- Joins a folding arm to a spraying drone's hub. x points outward from the face that the arm's socket closes against; z is up from the arm's axis.
- Hub plates, 1.5 mm thick, have inner faces at z = ±18 and M3 clearance holes at x = −38 and −25, y = ±6.5. The lower plate is notched 20.4 mm wide, back to x = −21.5.
- The socket turns on a 5 mm pin at x = −6, z = −12. Its ears are 22.4 mm apart, with a 1.2 mm washer inside each. It folds down 85 degrees; its flat heel is 6 mm from the pin's axis.
- A latch spindle, 8 mm, stands at x = −11 on an M4 screw, through an 11.8 mm hole in the upper plate. An M5 ball catch stands at x = −31.5, y = −4.4.
- A 13 mm cable bush runs along x at z = 2.
- Loads: 69 N upward, 453 mm from the pin; 320 N outward on the spindle.
- 1,200 a year.

Thrust makes 69 × 453 = 31 N m about the pin. The face's upper edge is 30 mm above the pin, so it takes 1.04 kN, and so does the pin bore: about 10 MPa over 5 × 20 mm. Aluminium 6061 milled from bar carries that easily.

The width is 20 mm, what the ears and washers leave. Behind a 17 mm solid web the block opens into two 7 mm prongs, tapped M3 for both plates, with room for the cable between them.

The lower front corner has a 7 mm radius. Left square, it would stand 8.5 mm from the pin and block the heel, which passes at 6 mm.

A chin reaches 5.5 mm below the block through the plate's notch. Its face leans 5 degrees to meet the folded heel flat, so the thin plate takes no blow.

An 11 mm boss rises through the upper plate and seats the spindle 5.5 mm deep, so the latch pulls on the fork and not on the plate.

The model, in CadQuery:

```python
"""Hinge fork."""

import math
import cadquery as cq

CLEAR = {3: 3.4, 4: 4.5, 5: 5.5}  # clearance holes
LEAD_IN = 0.4  # chamfer at the mouths of the bush's and the spindle's bores
PLATE_T = 1.5
HUB_GAP = 36
FORK_L, FORK_W, FORK_HEEL = 43, 20, 7
FORK_WEB, FORK_PRONG, FORK_ROOT = 17, 7, 4.5
FORK_SCREWS_X, FORK_SCREW_Y = (-38, -25), 6.5
FORK_BOSS_D = 11
CHIN_BACK, CHIN_Z, CHIN_BLEND = -18, -23.5, 3.2  # the fold's stop
CHIN_RELIEF_AT, CHIN_RELIEF_D = (-10, -19.5), 4.5  # room for the edge of the socket's heel
BUSH_D = 13
CABLE_WAY_Z = 2
PIVOT_X, PIVOT_Z, PIVOT_D = -6, -12, 5
FOLD = 85  # degrees, downward
EAR_R = 6
LEVER_X = -11
SPINDLE_D = 8
SPINDLE_SUNK = 5.5
CATCH = (5, 12, 3, 0.9)
CATCH_AT = (-31.5, -4.4)


def polar(radius, angle):
    return radius * math.cos(math.radians(angle)), radius * math.sin(math.radians(angle))


FORK_SCREWS = [(x, s * FORK_SCREW_Y) for x in FORK_SCREWS_X for s in (1, -1)]


def corner(x, z):
    """Selects the edge across the fork at a corner of its side."""
    return cq.selectors.NearestToPointSelector((x, 0, z))


def chin_x(z):
    """Where the folded socket's heel lies at this height."""
    cos, sin = polar(1, FOLD)
    return PIVOT_X - (EAR_R + (z - PIVOT_Z) * cos) / sin


def fork_body():
    """Web, prongs and chin."""
    top, bottom = HUB_GAP / 2, -HUB_GAP / 2
    inner = top - FORK_PRONG
    outline = [
        (0, top),
        (-FORK_L, top),
        (-FORK_L, inner),
        (-FORK_WEB, inner),
        (-FORK_WEB, -inner),
        (-FORK_L, -inner),
        (-FORK_L, bottom),
        (CHIN_BACK, bottom),
        (CHIN_BACK, CHIN_Z),
        (chin_x(CHIN_Z), CHIN_Z),
        (chin_x(bottom), bottom),
        (0, bottom),
    ]
    return (
        cq.Workplane("XZ")
        .polyline(outline)
        .close()
        .extrude(FORK_W / 2, both=True)
        .edges("|Y").edges(corner(-FORK_WEB, inner)).fillet(FORK_ROOT)
        .edges("|Y").edges(corner(-FORK_WEB, -inner)).fillet(FORK_ROOT)
        .edges("|Y").edges(corner(0, bottom)).fillet(FORK_HEEL)
        .edges("|Y").edges(corner(CHIN_BACK, bottom)).fillet(CHIN_BLEND)
    )


fork = fork_body()
for place, d in (((PIVOT_X, PIVOT_Z), PIVOT_D), (CHIN_RELIEF_AT, CHIN_RELIEF_D)):
    fork = fork.cut(cq.Workplane("XZ").moveTo(*place).circle(d / 2).extrude(FORK_W / 2, both=True))

# the bush's bore
fork = (
    fork.copyWorkplane(cq.Workplane("YZ", origin=(0, 0, CABLE_WAY_Z)))
    .pushPoints([(0, 0)])
    .hole(BUSH_D, FORK_WEB + FORK_ROOT)
    .faces(">X").edges("%CIRCLE").chamfer(LEAD_IN)
)

fork = (
    fork.copyWorkplane(cq.Workplane("XY", origin=(0, 0, HUB_GAP / 2)))
    .pushPoints(FORK_SCREWS)
    .hole(3)  # M3 through both prongs
    .copyWorkplane(cq.Workplane("XY", origin=(0, 0, HUB_GAP / 2)))
    .pushPoints([CATCH_AT])
    .hole(CATCH[0])  # M5 in the upper prong
    .copyWorkplane(cq.Workplane("XY"))
    .pushPoints([CATCH_AT])
    .hole(CLEAR[5], HUB_GAP / 2)  # the plunger and its driver pass the lower one
)

boss = cq.Workplane("XY", origin=(LEVER_X, 0, HUB_GAP / 2)).circle(FORK_BOSS_D / 2).extrude(PLATE_T)
fork = (
    fork.union(boss)
    .copyWorkplane(cq.Workplane("XY", origin=(LEVER_X, 0, HUB_GAP / 2 + PLATE_T)))
    .pushPoints([(0, 0)])
    .cboreHole(4, SPINDLE_D, SPINDLE_SUNK, HUB_GAP / 2 - CABLE_WAY_Z)  # M4 for the spindle's screw
    .faces(">Z").edges(cq.selectors.RadiusNthSelector(0)).chamfer(LEAD_IN)
)

result = fork
```
